Shows the units of a stroke counter in ten figures, each 3.5 mm tall or more. It turns 36° a count in two roughly equal steps. Datum: axis and the rim's left face, right positive. A 1.95 mm shaft rocks in it, dry. Its hub rubs on a fixed plate at −0.9 mm; the next rim ends at −0.25. A pinion 4.95 mm off axis has four long teeth (tip radius 3.05, 0.7 mm wide) up to +0.5 and, between them, four lobes (tip radius 2.3, 0.7 wide) that start beside the teeth and run on to +1.15. It must turn 90° between 9 and 0 and stay locked otherwise. Fixed stops bear at +2.95, 6.5 and 8.1 mm out. From +3.05 to +4.25 a nylon rocker, pivoting 6.5 mm off axis, swings 25.6° and drives the wheel with two noses. With the pinion and the window at 180°, the noses seat at 102° (at rest) and 226°, anticlockwise as seen from the right. A crank follows at +4.47. The housing's bore is 9.1 mm in radius. Make 100,000 a year.

I mould it in acetal, which runs dry on steel and nylon, with every feature opening along the axis. The rim is 17.8 mm across, so each figure gets 5.6 mm.

On the left a 2.7 mm wide lug reaches in to 7.1 mm radius and catches a long tooth. Behind it a groove between 3.4 and 6.85 mm radius holds the lobes: two run along each side, so the pinion can't turn. A 1 mm notch and a flat widen the groove at one place and let the pinion through for the carry.

On the right stands a star of ten saw teeth, 1.2 mm high, cut between 2.1 and 4 mm radius and rounded by 0.15 mm. The long flanks turn a nose's push into rotation, and each gap stops the wheel. The hub is 3.6 mm across, chamfered to 2.8 mm where it rubs, which keeps friction at a small radius. The bore is 2 mm.

The model, in CadQuery:

```python
"""Units wheel."""

from math import cos, radians, sin
import cadquery as cq

FINE_PLAY = 0.05
GAP = 0.1  # on each side of a piece that moves
EDGE_R = 0.2
WHEEL_PITCH = 3.2
WHEEL_W = 2.95
WHEEL_R = 8.9
STEP = 36  # degrees from numeral to numeral
BORE_D, THRUST_D, WHEEL_HUB_D, RIM_R = 2, 2.8, 3.6, 8.1  # the hubs rub only on narrow ends, which keeps four carries at once light
CARRY_W, LOCK_W, WEB_T = 0.6, 0.6, 0.8  # from the left face: carry lug, locking groove, web
PINION_X = (RIM_R + WHEEL_HUB_D / 2) / 2
RING_TIP_R = 7.1
LOBE_R = 2.3
LOCK_R, LOCK_INNER_R, NOTCH_W, LUG_W = 6.85, 3.4, 1, 2.7
RIVET_HEAD_H = 0.1
CARRIER_T = 0.15
CARRIER_Z = CARRY_W + LOCK_W + WEB_T + RIVET_HEAD_H + FINE_PLAY  # from the left face of the wheel that it lies in
HUB_END = CARRIER_Z + CARRIER_T - WHEEL_PITCH  # each hub reaches left to the next carrier
STAR_TIP_R, STAR_ROOT_R, STAR_FLANK, STAR_FILLET = 4, 2.1, 26, 0.15  # saw teeth before rounding, and the degrees that a driving flank spans
NOSE_AT = (102, 226)
ROCKER_T = 1.2


def polar(radius, angle):
    return (radius * cos(radians(angle)), radius * sin(radians(angle)))


def wheel_drum():
    """What all five wheels share: rim, web and hub, and on the left the carry lug and the locking groove, which a notch and a flat widen for the carry."""
    lug = (
        cq.Workplane("XY")
        .box(WHEEL_R - RING_TIP_R, LUG_W, CARRY_W, centered=(False, True, False))
        .translate((-WHEEL_R, 0, 0))
    )
    room = (
        cq.Workplane("XY")
        .circle(RIM_R)
        .extrude(CARRY_W)
        .cut(lug)
        .edges("|Z")
        .fillet(EDGE_R)
    )

    groove_depth = CARRY_W + LOCK_W
    notch_length = PINION_X + LOBE_R + 2 * GAP
    notch = (
        cq.Workplane("XY")
        .box(notch_length, NOTCH_W, groove_depth, centered=(False, True, False))
        .edges("|Z")
        .fillet(EDGE_R)
        .translate((-notch_length, 0, 0))
    )
    flat_side = (
        cq.Workplane("XY")
        .box(WHEEL_R, 2 * WHEEL_R, groove_depth, centered=(False, True, False))
        .translate((LOBE_R + GAP - PINION_X, 0, 0))
    )
    core = cq.Workplane("XY").circle(LOCK_INNER_R).extrude(groove_depth).intersect(flat_side)
    groove = cq.Workplane("XY").circle(LOCK_R).extrude(groove_depth).union(notch).cut(core)

    hub = (
        cq.Workplane("XY", origin=(0, 0, HUB_END))
        .circle(WHEEL_HUB_D / 2)
        .extrude(CARRIER_Z - HUB_END)
        .faces("<Z")
        .edges()
        .chamfer((WHEEL_HUB_D - THRUST_D) / 2)
    )
    return cq.Workplane("XY").circle(WHEEL_R).extrude(WHEEL_W).cut(room).cut(groove).union(hub)


roots = range(NOSE_AT[0], NOSE_AT[0] + 360, STEP)
star = (
    cq.Workplane("XY", origin=(0, 0, WHEEL_W))
    .polyline([p for a in roots for p in (polar(STAR_TIP_R, a + STEP / 2 - STAR_FLANK), polar(STAR_ROOT_R, a + STEP / 2))])
    .close()
    .extrude(ROCKER_T)
    .edges("|Z")
    .fillet(STAR_FILLET)
)

wheel = wheel_drum().union(star).faces(">Z").workplane(origin=(0, 0, 0)).hole(BORE_D)

result = wheel
```
